- Brings 361 A from a transformer's low-voltage coil up to the terminal for the customer's cable.
- Datum: limb axis and floor. The coil's conductor ends on a flat 135 mm behind the axis, from 218 to 778 mm high; the bar joins it over that height.
- It must pass under an earthed clamp, whose underside is at 862 mm and whose rear face is at 150 mm, with at least 10 mm of air.
- A stand-off with an M10 thread meets it at 305 mm behind the axis and 965 mm up.
- Cable: M12 lug, centred at 1,022 mm. Height limit: 1,150 mm.
- Covered by heat-shrink tube between its joints.
- Fault: 8.6 kA for 0.5 s. At the 18 kA peak, a bar sloping out above it at 20°, 18 mm away between centres, pushes with 3.6 kN/m over 0.11 m, about 0.4 kN.
- Quantity: 900 a year.

The current sets the section and the clamp sets the route. A flat copper bar of 40 × 5 mm carries 361 / 200 = 1.8 A/mm². At 43 A/mm² the fault warms it by 43² × 0.0243 × 0.5 / 3.45 = 6.5 K.

The bar rises along the whole 560 mm of conductor, so current enters it over the full height. It then slopes outward at 20°, passing about 30 mm below the clamp, and turns upright again. Both bends lie in one plane and share one radius, so plain bar stock and one bending tool make it.

The upright end is the terminal. Its 13.5 mm hole for the M12 lug sits 20 mm from the tip, which puts the top at 1,042 mm. An 11 mm hole 57 mm lower takes the stand-off's screw, so the end is held against the fault's push.

The long edges have a 1 mm radius, to keep the shrinking tube from being cut. The palm is tinned for a lasting bolted contact.

CAD program (OpenSCAD, mm):

```openscad
// Phase bar. The origin is the middle of its foot, 137.5 behind the limb's axis
// and 218 above the floor; y points to the rear, away from the limb, and z up.

$fn = 96;

FOOT_H = 40;
FOOT_PAD_T = 2;
SADDLE_H = 20;
CLAMP_H = 100;
LOWER_Z = FOOT_H + FOOT_PAD_T + SADDLE_H;
UPPER_Z = LOWER_Z + 800;
TOP_Z = UPPER_Z + CLAMP_H;
// clearance holes
CLEAR_10 = 11;
CLEAR_12 = 13.5;
BLOCK_H = 32;
PAD_PROUD = 4;
COIL_H = 600;
COIL_Z = LOWER_Z + CLAMP_H + BLOCK_H + PAD_PROUD;
COIL_TOP = COIL_Z + COIL_H;
FOIL_W = 560;
EDGE_H = (COIL_H - FOIL_W) / 2;
BAR_W = 40;
BAR_T = 5;
BAR_EDGE_R = 1;
BAR_BEND = 10;
BAR_SLOPE = 20;
FINISH_FLAT = 135;
FINISH_Y = FINISH_FLAT + BAR_T / 2;
BAR_FOOT_Z = COIL_Z + EDGE_H;
STANDOFF_L = 60;
STANDOFF_Z = 965;
BRACKET_Y = 175;
NEUTRAL_Y = BRACKET_Y + STANDOFF_L + BAR_T / 2;
RISER_Y = NEUTRAL_Y + BAR_T;
PHASE_Y = RISER_Y + STANDOFF_L + BAR_T;
PHASE_TOP = TOP_Z + 80;

reach = PHASE_Y - FINISH_Y;
knee = COIL_TOP + 27 - BAR_FOOT_Z;
top = PHASE_TOP - BAR_FOOT_Z;
eps = 0.1;

// Centre line of an LV bar from its foot in the coil: up, out under the clamp, and up again.
// Each station is [y, z, lean from the vertical].
function bar_line(reach, knee, top, radius) =
    let (
        turn = 90 - BAR_SLOPE,
        leg = radius * tan(turn / 2),
        outer = knee + reach * tan(BAR_SLOPE),
        steps = ceil($fn / 4)
    )
    concat(
        [[0, 0, 0]],
        [for (i = [0:steps]) let (a = turn * i / steps)
            [radius * (1 - cos(a)), knee - leg + radius * sin(a), a]],
        [for (i = [0:steps]) let (a = turn * (1 - i / steps))
            [reach - radius * (1 - cos(a)), outer + leg - radius * sin(a), a]],
        [[reach, top, 0]]
    );

// Outline of a rectangle with rounded corners, counterclockwise.
function rounded_rectangle(w, t, r) =
    let (steps = ceil($fn / 12), signs = [[1, 1], [-1, 1], [-1, -1], [1, -1]])
    [for (c = [0:3], i = [0:steps]) let (a = 90 * (c + i / steps))
        [signs[c][0] * (w / 2 - r) + r * cos(a),
         signs[c][1] * (t / 2 - r) + r * sin(a)]];

// Skin of triangles over the section at each station of the line.
module sweep_bar(section, line) {
    n = len(section);
    m = len(line);
    polyhedron(
        points = [for (s = line, p = section)
            [p[0], s[0] + p[1] * cos(s[2]), s[1] - p[1] * sin(s[2])]],
        faces = concat(
            [for (i = [1:n - 2]) [0, i, i + 1]],
            [for (k = [0:m - 2], i = [0:n - 1]) let (j = (i + 1) % n)
                [k * n + i, (k + 1) * n + i, (k + 1) * n + j]],
            [for (k = [0:m - 2], i = [0:n - 1]) let (j = (i + 1) % n)
                [k * n + i, (k + 1) * n + j, k * n + j]],
            [for (i = [1:n - 2]) [(m - 1) * n, (m - 1) * n + i + 1, (m - 1) * n + i]]
        ),
        convexity = 4
    );
}

module bar_hole(d, z) {
    translate([0, reach, z])
        rotate([90, 0, 0])
            cylinder(d = d, h = BAR_T + 2 * eps, center = true);
}

difference() {
    sweep_bar(
        rounded_rectangle(BAR_W, BAR_T, BAR_EDGE_R),
        bar_line(reach, knee, top, BAR_BEND)
    );
    // palm for one lug M12: hole 13.5, 20 from the end, as in DIN 43673
    bar_hole(CLEAR_12, top - BAR_W / 2);
    bar_hole(CLEAR_10, STANDOFF_Z - BAR_FOOT_Z);
}
```
